- Motor shaft, 4,500 rpm. Distances run rearward from its front end.
- Pinion: pressed in from the front; shank 14.04 × 17, then a 9.94 × 8 pilot.
- Lip seal for 22 mm, from 0.5 to 7.5, in oil.
- M25 × 1.5 nut from 11 to 18, clamping a 25 × 15 bearing from 18 to 33.
- Brass rings, bore 27.89, at 70 to 74 and 200 to 204; shrunk on. Rotor cores, bore 28, between them, with an 8 × 7 × 125 key.
- Brake hub, bore 22, from 214 to 230, key 6 × 6 × 14.
- Bearing 17 × 12 from 261 to 273.
- Resolver rotor, bore 12, from 279 to 297, key 3 × 3 × 10, clamped by an M5 screw.
- All keys in one line.
- Peak: 16.5 N·m; 1,550 N radial and 390 N thrust, 15.5 mm ahead of the front end, the thrust at 11.4 mm radius.
- Make 2,000 a year.

Rings, cores, brake hub, rear bearing and resolver slide on from the rear, so diameters step down behind a 34 mm collar at 65 to 70 mm. The collar stops the front ring.

I turn it from quenched and tempered 42CrMo4, 296.5 mm long, mill the keyways and grind every seat but the resolver's. The 22 mm seal track is induction-hardened against the lip.

The weakest section is the 22.6 mm thread relief in front of the bearing, which the 14 mm socket hollows out. There the moment is 1,550 × 33.5 + 390 × 11.4 = 56 N·m, and 56,000 / 966 = 58 MPa, low for this steel.

The socket is 18 mm deep at 14 mm and then 10 mm across to 27 mm, so the shank never bottoms. The 14 mm part ends where the bearing seat begins, so pressing the pinion in does not swell that seat. The resolver seat ends 0.5 mm inside its rotor, so the screw clamps the rotor and not the shaft.

The model, in OpenSCAD:

```openscad
/*
Shaft, built about Z, which points to the rear.

z = 0 is the motor's mounting face, 24 mm behind the shaft's front end: the brief's distances are z + 24.
*/

$fn = 96;
eps = 0.01;

EDGE = 0.5;  // usual lead-in chamfer
BOND = 0.05;  // play of seats that are keyed and bonded
NOSE_AT = -24;
SEAL_BORE = 22;
NUT_ROOM_AT = -14.5;
FRONT_BORE = 25;
FRONT_W = 15;
FRONT_BEARING_AT = -6;
FRONT_SHOULDER_AT = FRONT_BEARING_AT + FRONT_W;
REAR_AT = 202;
BOSS_FACE = 32;
REAR_BORE = 17;
REAR_W = 12;
REAR_BEARING_AT = 237;
LAMINATIONS = 360;
LAMINATION_T = 0.35;
STACK_AT = 50;
STACK_L = LAMINATIONS * LAMINATION_T;
CORE_BORE = 28;
CORE_L = STACK_L / 2;
RING_T = 4;
RING_AT = STACK_AT - RING_T;
RING_END_AT = STACK_AT + STACK_L + RING_T;
// Keys: [width, height, length, depth in the shaft]
CORE_KEY = [8, 7, 125, 4];  // DIN 6885; it fills the keyways of both cores, for balance
HUB_KEY = [6, 6, 14, 3.5];  // DIN 6885
RESOLVER_KEY = [3, 3, 10, 1.8];  // DIN 6885; it clocks the resolver to the magnets
THREAD_RELIEF_D = 22.6;
THREAD_RELIEF_W = 3;
SHAFT_BODY_D = 30;
SHAFT_COLLAR_D = 34;
SHAFT_COLLAR_W = 5;
SHAFT_BACK_D = 26;
SHAFT_NECK_D = 15;
TAIL_THREAD_L = 11;
TAIL_DRILL_L = 14;
// pressed shank, which ends before the bearing seat, and centring spigot
SHANK_D = 14;
SHANK_L = 17;
GUIDE_D = 10;
GUIDE_L = 8;
BRAKE_L = 22;
AIR_GAP = 0.2;
ARMATURE_T = 4.8;
HUB_BORE = 22;
HUB_L = 16;
HUB_CLEAR = 1;
BRAKE_AT = REAR_AT + BOSS_FACE - BRAKE_L;
ARMATURE_AT = BRAKE_AT - AIR_GAP - ARMATURE_T;
HUB_AT = ARMATURE_AT - HUB_CLEAR - HUB_L;
RESOLVER_BORE = 12;
RESOLVER_L = 18;
RESOLVER_AT = 255;
SHAFT_END_AT = RESOLVER_AT + RESOLVER_L - 0.5;
FRONT_SEAT_D = FRONT_BORE + 0.01;  // k5
REAR_SEAT_D = REAR_BORE + 0.01;  // k5

// Turned outlines: [diameter, z, chamfer if any]
SHAFT_FRONT = [
    [SEAL_BORE, NOSE_AT, 1.2],
    [SEAL_BORE, NUT_ROOM_AT],
    [FRONT_BORE, NUT_ROOM_AT, 1],
    [FRONT_BORE, FRONT_BEARING_AT - THREAD_RELIEF_W],
    [THREAD_RELIEF_D, FRONT_BEARING_AT - THREAD_RELIEF_W],
    [THREAD_RELIEF_D, FRONT_BEARING_AT],
    [FRONT_SEAT_D, FRONT_BEARING_AT],
    [FRONT_SEAT_D, FRONT_SHOULDER_AT],
    [SHAFT_BODY_D, FRONT_SHOULDER_AT, EDGE],
    [SHAFT_BODY_D, RING_AT - SHAFT_COLLAR_W],
    [SHAFT_COLLAR_D, RING_AT - SHAFT_COLLAR_W, EDGE],
];
SHAFT_REAR = [
    [SHAFT_COLLAR_D, RING_AT, EDGE],
    [CORE_BORE - BOND, RING_AT],
    [CORE_BORE - BOND, RING_END_AT + 1, EDGE],
    [SHAFT_BACK_D, RING_END_AT + 1],
    [SHAFT_BACK_D, HUB_AT, 0.3],
    [HUB_BORE - BOND, HUB_AT],
    [HUB_BORE - BOND, REAR_BEARING_AT, EDGE],
    [REAR_SEAT_D, REAR_BEARING_AT],
    [REAR_SEAT_D, REAR_BEARING_AT + REAR_W + 1, 0.4],
    [SHAFT_NECK_D, REAR_BEARING_AT + REAR_W + 1],
    [SHAFT_NECK_D, RESOLVER_AT, 0.3],
    [RESOLVER_BORE - 0.02, RESOLVER_AT],
    [RESOLVER_BORE - 0.02, SHAFT_END_AT, EDGE],
];
SHAFT_SOCKET = [
    [0, NOSE_AT - eps],
    [SHANK_D + 2 * (EDGE + eps), NOSE_AT - eps],
    [SHANK_D, NOSE_AT + EDGE],
    [SHANK_D, NOSE_AT + SHANK_L + 1],
    [GUIDE_D, NOSE_AT + SHANK_L + 1, EDGE],
    [GUIDE_D, NOSE_AT + SHANK_L + GUIDE_L + 2],
    [0, NOSE_AT + SHANK_L + GUIDE_L + 2],
];

SHAFT_KEYS = [
    [CORE_KEY, CORE_BORE, STACK_AT + CORE_L],
    [HUB_KEY, HUB_BORE, HUB_AT + HUB_L / 2],
    [RESOLVER_KEY, RESOLVER_BORE, RESOLVER_AT + RESOLVER_L / 2],
];

function rise(depth, angle) = depth * tan(angle);

// The point at a distance from p on the way to q.
function toward(p, q, distance) = p + distance * (q - p) / norm(q - p);

// The corners of a turned outline as [radius, z], each chamfer written out as two.
function chamfered(outline) =
    let (n = len(outline), points = [for (p = outline) [p[0] / 2, p[1]]])
    [for (k = [0 : n - 1])
        each len(outline[k]) > 2
            ? [for (j = [k + n - 1, k + 1]) toward(points[k], points[j % n], outline[k][2])]
            : [points[k]]];

// A closed outline, turned about Z.
module turned(outline) {
    rotate_extrude()
        polygon(chamfered(outline));
}

// A blind tapped hole, going down from z = 0.
module tapped_hole(d, pitch, thread, drilled) {
    core = d - pitch;
    turned([
        [0, eps], [d, eps], [d, -thread], [core, -thread],
        [core, -drilled], [0, -drilled - rise(core / 2, 20)],
    ]);
}

// A round-ended keyway on the +X side, centred on z = middle.
module keyway(key, seat, middle) {
    b = key[0];
    translate([seat / 2 - key[3], 0, middle])
        rotate([90, 0, 90])
            linear_extrude(key[1])
                hull()
                    for (side = [-1, 1])
                        translate([0, side * (key[2] - b) / 2])
                            circle(d = b);
}

module shaft() {
    difference() {
        turned(concat([[0, NOSE_AT]], SHAFT_FRONT, SHAFT_REAR, [[0, SHAFT_END_AT]]));
        turned(SHAFT_SOCKET);
        for (k = SHAFT_KEYS)
            keyway(k[0], k[1], k[2]);
        translate([0, 0, SHAFT_END_AT])
            tapped_hole(5, 0.8, TAIL_THREAD_L, TAIL_DRILL_L);
    }
}

shaft();
```
